Each channel of an air-displacement pipette needs a body that holds the piston's seal, leads the air down and carries the disposable tip. Eight stand at 9 mm pitch, so 80,000 a year are needed. Heights count from the underside of its mounting flange, which is 8.6 x 11 mm and 1.6 thick and slides into a slot.

A 1.3 mm piston comes down to -20.5. The seal, 4.4 mm across, sits at 1.6 and is clamped to 2 mm height by a retainer, whose two sprung lugs, 1.8 mm wide, catch under edges at 8.1. Nothing may stand above 9. The tip's inner shoulder, with a 2.2 mm hole, stops at -31.1, and its 3.26 mm sealing ring lies 7.3 mm higher. A stripping plate with 5.1 mm holes slides along the outside, down past -21.1 and back. A crooked tip can push up with 25 N. Ethanol may reach it.

Eighty thousand a year with a long fine bore rule out turning, so seal cup, air passage and nozzle are one moulding. PEI is stiff, resists alcohol and keeps its size under the clamped seal. The nozzle lies wholly in one mould half, so no parting line crosses the sealing land.

The nozzle is 3.30 mm across only from 6.8 mm above its end, and slimmer below. The tip therefore slides on freely and grips over the last bit, with 0.04 mm of press. Its shoulder bears on a ring between 2.2 and 2.7 mm across: 25 / 1.9 = 13 MPa.

The shank tapers from 5 to 4.6 mm across and ends in a cone that leads the plate back on. The bore narrows from 2.1 to 1.7 mm round the piston, keeping dead air small while its core pin can draw. The cup is bored 4.2 mm at the seal's seat and about 4.5 mm above, so the seal passes the retainer's two windows unharmed.

CAD program (build123d, mm):

```python
"""Cylinder. From the underside of its flange. A cone leads the ejector bar back onto the shank; the seal passes the windows in a wider mouth."""

from build123d import *

def span(middle, width):
    return middle - width / 2, middle + width / 2


NOZZLE_R, NOZZLE_L, SHANK_R, SHANK_L, SHANK_CONE = 1.65, 10, 2.5, 21.1, 1.2
LAND_Z = 6.8
FLANGE = (8.6, 11, 1.6)
CUP_R = 3.4
CUP_BORE_R = 2.1
CUP_H = 9
SEAL_H = 2
LUG_Z = 4.5
LUG_W = 1.8
CUP_MOUTH_R = 2.23
WINDOW_SLOT = span(0, LUG_W + 0.3), span(FLANGE[2] + SEAL_H + LUG_Z - 0.85, 1.7)


def turned(*outline):
    """A body of revolution about z, from (radius, height) points."""
    with BuildPart() as body:
        with BuildSketch(Plane.XZ):
            Polygon(*outline, align=None)
        revolve()
    return body.part


def block(x, y, z):
    return Solid.make_box(x[1] - x[0], y[1] - y[0], z[1] - z[0], Plane((x[0], y[0], z[0])))


end, seat = -SHANK_L - NOZZLE_L, FLANGE[2]
with BuildPart() as cylinder:
    Box(*FLANGE, align=(Align.CENTER, Align.CENTER, Align.MIN))
    add(turned((0, end), (NOZZLE_R - 0.3, end), (NOZZLE_R - 0.15, end + 0.4), (NOZZLE_R - 0.1, end + LAND_Z - 0.6), (NOZZLE_R, end + LAND_Z), (NOZZLE_R, -SHANK_L),
               (SHANK_R - 0.2, SHANK_CONE - SHANK_L), (SHANK_R, 0), (CUP_R, seat), (CUP_R - 0.07, CUP_H), (0, CUP_H)))
    add(turned((0, end), (0.42, end), (0.53, 0.3 - SHANK_L), (0.85, 0.9 - SHANK_L), (1.05, seat), (CUP_BORE_R, seat), (CUP_BORE_R, seat + 1.3),
               (CUP_MOUTH_R, seat + SEAL_H - 0.2), (CUP_MOUTH_R + 0.05, CUP_H - 0.4), (CUP_MOUTH_R + 0.2, CUP_H), (0, CUP_H)), mode=Mode.SUBTRACT)
    add(block((-5, 5), *WINDOW_SLOT), mode=Mode.SUBTRACT)  # windows

result = cylinder.part
```
